The painted front of a robotic mower needs a separate plate that carries the owner's fleet number: a flexible label, 120 × 40 mm and up to 1.5 mm thick, which must not be scraped off by twigs.

The nose it lies on is curved both ways. With x aft from the drive axle and z from the lawn, its middle runs through x -443 at z 110, x -425 at z 170 and x -405 at z 190. At 94 mm to either side it lies about 13, 11 and 6 mm further aft at these three heights. Below, the bumper's top edge lies in the plane z = 158 + 0.112x; its face stands at x -456 and takes all knocks. Nothing limits the plate above, but stay within 92 mm of the middle and 8 mm of the surface.

It sees sun, rain and a wash-down brush, and carries no other load. We build 3,000 machines a year.

The label needs a sheltered field on a doubly curved surface, so the plate follows the nose and is moulded. ASA keeps its colour in the sun.

Its frame stands 4.4 above the nose and the field inside only 2.4. The label therefore lies 2 deep, and 1.5 of thickness stays below the frame. The frame is 7 to 10 wide, which leaves a field of about 147 × 64 over the curve. The frame alone does not keep twigs from the label: about 7 to 15 lies open between it and the label's 120 × 40, least at the upper corners, so a twig can drop in behind the frame and lift the label's edge. A rib 2 high and 1.5 wide therefore stands close round the label, level with the frame.

The rib measures about 122 × 42 inside, over the curve, so no more than 2 lies open on any side of the label. It needs this play because its sides follow the pull of the mould and not the slope of the nose: above a label 1.5 thick, that takes up to 0.9, as the field leans back by about 30° there. Its long sides bow, as the ends of a straight label droop by more than 1 on this nose.

The back copies the nose with a gap of 0.05 for adhesive. Bonding over the whole back needs no holes in the painted shell and holds the thin field flat against a brush.

The foot ends 0.5 above the bumper's plane, so it clears the bumper. The frame's front is about 8 behind the bumper's face and stays out of frontal knocks. The outline is about 170 wide at the foot, with rounded upper corners.

The part in CadQuery (millimetres):

```python
"""Nose insert."""

import math
import cadquery as cq

SIDES = (-1, 1)
DRAFT = 1.0
FAN = (-140, 40)
FAN_FROM, FAN_TO, FAN_FOOT, FAN_SECTIONS = 8, 162, 58, 45
SPINE = [(-448, 80), (-443, 110), (-436, 143), (-425, 170), (-405, 190), (-376, 208), (-340, 226), (-302, 241), (-250, 259), (-190, 274),
         (-130, 285), (-75, 291), (-15, 294), (38, 290), (80, 274), (110, 250), (132, 219), (145, 188), (150, 155), (152, 130)]  # x, z
SHOULDER = [(-434, 80, 93), (-430, 111, 94), (-424, 139, 95), (-416, 166, 95), (-404, 185, 96), (-385, 200, 100), (-357, 213, 107), (-330, 224, 114),
            (-275, 243, 126), (-195, 265, 139), (-143, 277, 145), (-91, 285, 150), (-39, 288, 150), (12, 287, 148), (39, 283, 146), (66, 273, 143),
            (93, 256, 138), (122, 225, 130), (140, 190, 123), (146, 155, 119), (148, 130, 117)]  # x, z, half width
CREASE = [(4.6, 4.5), (5.4, 8)]  # the two steps below the shoulder: deep, wide
LEDGE = [(-410, 76, 4, 1), (-403, 114, 4, 1), (-394, 138, 5, 1), (-383, 158, 6, 1.5), (-370, 169, 8, 2.5), (-352, 175, 11, 4), (-320, 178, 14, 6),
         (-266, 182, 18, 7), (-213, 187, 20, 7), (-161, 192, 21, 7), (-100, 196, 21, 7), (-20, 188, 21, 7), (40, 150, 21, 7), (60, 100, 21, 7)]  # x, z, width, rise
FLANK = [(-420, 110), (-403, 126), (-380, 143), (-354, 158), (-322, 172), (-266, 191), (-213, 204), (-161, 210), (-100, 211), (0, 200), (80, 185)]  # x, half width
FLANK_Z, FLANK_LEAN, SIDE_BULGE = 125, 0.05, 2.0
BAND_Z0, BAND_SLOPE = 158, 0.112  # the sloping plane in which shell and bumper meet
NOSE_INSERT = [(-85, 100), (85, 100), (79, 175, 12), (48, 187, 60), (-48, 187, 60), (-79, 175, 12)]  # y, z, corner radius
NOSE_FRAME, NOSE_HIGH, NOSE_FLOOR = 9, 4.4, 2.4
LABEL_ROOM = [(-60.7, 127.5), (0, 130.5, 1200), (60.7, 127.5), (60.7, 167.5), (0, 169.9, 1500), (-60.7, 167.5)]  # y, z, corner radius; it bows as the label's ends droop on the nose
LABEL_X, LABEL_RIB = -434, (1.5, 0.5)  # middle of the field; rib round the label: wide, draft


def smooth(table):
    """The natural cubic spline through a table of (t, value)."""
    t, v = zip(*sorted(table))
    n, h = len(t), [b - a for a, b in zip(t, t[1:])]
    up, rhs, bend = [0.0] * n, [0.0] * n, [0.0] * n
    for i in range(1, n - 1):
        pivot = 2 * (h[i - 1] + h[i]) - h[i - 1] * up[i - 1]
        up[i] = h[i] / pivot
        rhs[i] = (6 * ((v[i + 1] - v[i]) / h[i] - (v[i] - v[i - 1]) / h[i - 1]) - h[i - 1] * rhs[i - 1]) / pivot
    for i in range(n - 2, 0, -1):
        bend[i] = rhs[i] - up[i] * bend[i + 1]

    def value(at):
        i = min(max(sum(knot <= at for knot in t) - 1, 0), n - 2)
        b = (at - t[i]) / h[i]
        return (1 - b) * v[i] + b * v[i + 1] + (((1 - b) ** 3 - 1 + b) * bend[i] + (b ** 3 - b) * bend[i + 1]) * h[i] ** 2 / 6
    return value


def outline(corners, x, grow=0.0):
    """The closed outline through corners (y, z) or (y, z, radius) at x, with its sides moved out by grow."""
    points, turns = [cq.Vector(c[0], c[1], 0) for c in corners], []
    for i, p in enumerate(points):
        come, go = (p - points[i - 1]).normalized(), (points[(i + 1) % len(points)] - p).normalized()
        out = cq.Vector(come.y + go.y, -come.x - go.x, 0) * (1 / (1 + come.dot(go)))
        way, r = math.copysign(1, come.cross(go).z), corners[i][2] if len(corners[i]) > 2 else 0
        p, r = p + out * grow, r and max(r + way * grow, 0.5)
        back = r * math.sqrt((1 - come.dot(go)) / (1 + come.dot(go)))
        middle = p + out.normalized() * (way * r * (1 - out.Length))
        turns.append((p - come * back, middle, p + go * back, r))
    start = turns[-1][2]
    wire = cq.Workplane("YZ", origin=(x, 0, 0)).moveTo(start.x, start.y)
    for a, middle, b, r in turns:
        wire = wire.lineTo(a.x, a.y)
        if r:
            wire = wire.threePointArc((middle.x, middle.y), (b.x, b.y))
    return wire.close()


def stroke(points):
    if len(points) == 2:
        return cq.Edge.makeLine(*points)
    return cq.Edge.makeSpline(points, parameters=list(range(len(points))))


def spread(a, b, count):
    return [a + (b - a) * k / (count - 1) for k in range(count)]


def fan_angle(x, z):
    return math.degrees(math.atan2(z - FAN[1], FAN[0] - x))


def fan_point(angle, r, y):
    return cq.Vector(FAN[0] - r * math.cos(math.radians(angle)), y, FAN[1] + r * math.sin(math.radians(angle)))


def rail(rows, column=None):
    """A column of the rows, or their distance from the fan's centre, by fan angle."""
    return smooth([(fan_angle(*row[:2]), row[column] if column else math.dist(row[:2], FAN)) for row in rows])


spine_r, shoulder_r, shoulder_y = rail(SPINE), rail(SHOULDER), rail(SHOULDER, 2)
ledge_r, ledge_wide, ledge_rise = rail(LEDGE), rail(LEDGE, 2), rail(LEDGE, 3)
flank_y = smooth(FLANK)


def band_z(x):
    return BAND_Z0 + BAND_SLOPE * x


def crown(angle, y):
    return spine_r(angle) - (spine_r(angle) - shoulder_r(angle)) * (y / shoulder_y(angle)) ** 2, y


def flank(angle, r):
    p = fan_point(angle, r, 0)
    return r, flank_y(p.x) - FLANK_LEAN * (p.z - FLANK_Z)


def strip(k, angle, u):
    """(radius, y) at u from 0 to 1 down strip k of the right half: crown, bevel, step, side, ledge, flank."""
    top, edge = crown(angle, shoulder_y(angle)), flank(angle, ledge_r(angle))
    rails = [top, *((top[0] - deep, top[1] + wide) for deep, wide in CREASE), (edge[0] + ledge_rise(angle), edge[1] - ledge_wide(angle)), edge]
    if k == 0:
        return crown(angle, u * top[1])
    if k == 5:
        return flank(angle, edge[0] + u * (FAN_FOOT - edge[0]))
    (r0, y0), (r1, y1) = rails[k - 1], rails[k]
    return r0 + u * (r1 - r0), y0 + u * (y1 - y0) + (k == 3) * SIDE_BULGE * 4 * u * (1 - u) * min((r0 - r1) / 70, 1)


def hood_section(angle):
    right = [[fan_point(angle, *strip(k, angle, u)) for u in spread(0, 1, count)] for k, count in enumerate((4, 2, 2, 4, 2, 7))]
    left = [[cq.Vector(p.x, -p.y, p.z) for p in run[::-1]] for run in right[::-1]]
    runs = [*left[:-1], left[-1] + right[0][1:], *right[1:], [right[-1][-1], left[0][0]]]
    return cq.Wire.assembleEdges([stroke(run) for run in runs])


def hood():
    """The body of the mower's shell."""
    return cq.Workplane(obj=cq.Solid.makeLoft([hood_section(a) for a in spread(FAN_FROM, FAN_TO, FAN_SECTIONS)]))


def above_crown(angle, y, high):
    r = crown(angle, y)[0]
    tilt = math.hypot(1, (crown(angle + 0.01, y)[0] - r) / (r * math.radians(0.01)), (crown(angle, y + 0.01)[0] - r) / 0.01)
    return fan_point(angle, r + high * tilt, y)


def layer(low, high):
    """A solid that follows the crown over the nose, between two heights above it."""
    wires = []
    for angle in spread(10, 33, 9):
        under, over = ([above_crown(angle, y, h) for y in spread(-92, 92, 7)] for h in (low, high))
        runs = [over, [over[-1], under[-1]], under[::-1], [under[0], over[0]]]
        wires.append(cq.Wire.assembleEdges([stroke(run) for run in runs]))
    return cq.Workplane(obj=cq.Solid.makeLoft(wires))


def under_band(x0=-600, x1=-60, lift=0.0, half=300):
    return (
        cq.Workplane("XZ")
        .polyline([(x0, 0), (x1, 0), (x1, band_z(x1) + lift), (x0, band_z(x0) + lift)])
        .close()
        .extrude(half, both=True)
    )


def label_block(grow, draft):
    """The label's room, with its sides moved out by grow; it narrows by its draft away from the nose."""
    wires = [outline(LABEL_ROOM, x, grow + (LABEL_X - x) * math.tan(math.radians(draft))).val() for x in (-460, -395)]
    return cq.Workplane(obj=cq.Solid.makeLoft(wires))


plate = layer(-2, NOSE_HIGH).intersect(outline(NOSE_INSERT, -395).extrude(-65, taper=DRAFT))

window = [(y, max(z, band_z(-440) + 2), *r) for y, z, *r in NOSE_INSERT]
field = layer(NOSE_FLOOR, NOSE_HIGH + 3).intersect(outline(window, -460, -NOSE_FRAME + 2).extrude(65, taper=3))

# The rib that keeps twigs from the label's edge stays between the field's outer part and the label's room
wide, draft = LABEL_RIB
plate = plate.cut(field.cut(label_block(wide, -draft))).cut(field.intersect(label_block(0, draft)))

result = plate.cut(under_band(lift=0.5)).cut(hood().translate((-0.05, 0, 0)))
```
